This base is the fixed body of an optical encoder behind a motor. Datum: its front face, on the axis; z rearward; angles anticlockwise from the right, seen from the rear.

- Two bearings 12 x 21 x 5, with a 1 mm wave washer between them, z 2 to 13. Outer rings are bonded in. Up to 60 N across.
- A circlip 18.1 mm across turns just ahead of the first bearing.
- Two spring tabs on the front: M3 screws at x ±13.2, y ±4.5. Beyond 36.5 mm diameter they need 1 mm to bend.
- Behind: a 50 mm ring and circuit board; M3 screws at radius 21, at 90°, 215° and 325°; two 2.5 mm dowels at x ±21.3.
- Lamp, 4.7 mm can with 5.4 mm flange, at radius 14.5, 135°, flange at z 7, shining rearward. Its two wires return at radius 21, 135°, in an insulating sleeve 4.4 mm across. Another, 5.5 mm across, lines the lamp's hole from z 0 to 6.
- 80 °C. 12,000 a year.

What matters is that both bearings share one axis. I turn the base from 6061-T6 bar and bore a single 21.02 mm seat for the pair in one holding. The 0.02 mm is for the bond.

A 2 mm lip at the front stops the first bearing. Its 19.4 mm bore lets the circlip turn with 0.65 mm to spare and still gives the outer ring a ledge 0.8 mm wide. Two bearings and the washer fill the other 11 mm, so the base is 13 mm long.

The outside is 50 mm, to match ring and board. The front is cut back by 1 mm outside a 36.5 mm boss, where the tabs bend.

The dowels set the board to the bearings, so their holes are reamed to 2.49 mm for a press fit; the three screws only clamp. The lamp goes in from the front through a 5.6 mm counterbore to a step at z 7, and a 4.5 mm hole beside it brings its wires back.

CAD program (build123d, mm):

```python
"""Encoder base."""

import math
from build123d import *

TAP_DRILL = {3: 2.5, 4: 3.3, 5: 4.2}
PITCH = {3: 0.5, 4: 0.7, 5: 0.8}
DRILL_POINT = 140
LEAD_IN = 0.5
FLEX_ROOM = 1
M3_TAP = 6.5
FRONT_BEARING = (30, 62, 16)
REAR_BEARING = (20, 47, 14)
SEAT_PLAY = 0.02
ENCODER_D, BASE_AT, BASE_L, BASE_LIP, BASE_LIP_D, BASE_BOSS_D = 50, 161, 13, 2, 19.4, 36.5
SMALL_BEARING = (12, 21, 5)  # 6801, with C3 clearance, as its inner ring is pressed on
TRACK_R = 14.5
LAMP_ANGLE = 135
LAMP_AT = 168
LAMP_D = 4.8
LAMP_SEAT_D = 5.6
WIRE_HOLE_R = 21
WIRE_HOLE_D = 4.5
BOARD_SCREW_R, BOARD_SCREW_ANGLES = 21, (90, 215, 325)  # uneven, so that ring and board fit one way
DOWEL_R = 21.3
DOWEL_SEAT = 2.49
DOWEL_SINK_D = 3.1
TAB_HOLE_X = 13.2
TAB_HOLE_Y = 4.5
TAB_SPOTS = [(i * TAB_HOLE_X, j * TAB_HOLE_Y) for i in (1, -1) for j in (-1, 1)]
DOWEL_SPOTS = [(i * DOWEL_R, 0) for i in (-1, 1)]


def polar(radius, angle):
    return radius * math.cos(math.radians(angle)), radius * math.sin(math.radians(angle))


BOARD_SPOTS = [polar(BOARD_SCREW_R, angle) for angle in BOARD_SCREW_ANGLES]
LAMP_SPOT, WIRE_SPOT = polar(TRACK_R, LAMP_ANGLE), polar(WIRE_HOLE_R, LAMP_ANGLE)


def half_section(points):
    """A closed outline of (radius, z), to be revolved about z."""
    with BuildSketch(Plane.XZ) as section:
        with BuildLine():
            Polyline(*points, close=True)
        make_face()
    return section.sketch


def point_length(d):
    """The length of a drill's cone."""
    return d / 2 / math.tan(math.radians(DRILL_POINT / 2))


def drilled_depth(size, depth):
    """A blind tapped hole is drilled three pitches past its thread."""
    return depth + 3 * PITCH[size]


def tapped_hole(size, depth):
    """A blind tapped hole from z = 0 downward, to be subtracted."""
    core, floor = TAP_DRILL[size] / 2, drilled_depth(size, depth)
    with BuildPart() as hole:
        revolve(half_section([(0, 0), (size / 2, 0), (size / 2, -depth), (core, -depth), (core, -floor), (0, -floor - point_length(2 * core))]), Axis.Z)
    return hole.part


FRONT_SEAT_R, REAR_SEAT_R, SMALL_SEAT_R = ((d + SEAT_PLAY) / 2 for _, d, _ in (FRONT_BEARING, REAR_BEARING, SMALL_BEARING))
BASE_BORE = [(SMALL_SEAT_R + 0.3, BASE_L), (SMALL_SEAT_R, BASE_L - 0.3), (SMALL_SEAT_R, BASE_LIP), (BASE_LIP_D / 2, BASE_LIP), (BASE_LIP_D / 2, 0)]

with BuildPart() as base:
    revolve(half_section([*BASE_BORE, (BASE_BOSS_D / 2, 0), (BASE_BOSS_D / 2, FLEX_ROOM), (ENCODER_D / 2, FLEX_ROOM), (ENCODER_D / 2, BASE_L - LEAD_IN), (ENCODER_D / 2 - LEAD_IN, BASE_L)]), Axis.Z)
    with Locations([(x, y, BASE_L) for x, y in BOARD_SPOTS], [Location((x, y, 0), (180, 0, 0)) for x, y in TAB_SPOTS]):
        add(tapped_hole(3, M3_TAP + 0.5), mode=Mode.SUBTRACT)
    with Locations(Location((*LAMP_SPOT, 0), (180, 0, 0))):
        CounterBoreHole(LAMP_D / 2, LAMP_SEAT_D / 2, LAMP_AT - BASE_AT, BASE_L)
    with Locations((*WIRE_SPOT, BASE_L)):
        Hole(WIRE_HOLE_D / 2, BASE_L)
    with Locations([(x, y, BASE_L) for x, y in DOWEL_SPOTS]):
        CounterSinkHole(DOWEL_SEAT / 2, DOWEL_SINK_D / 2, BASE_L, 90)

result = base.part
```
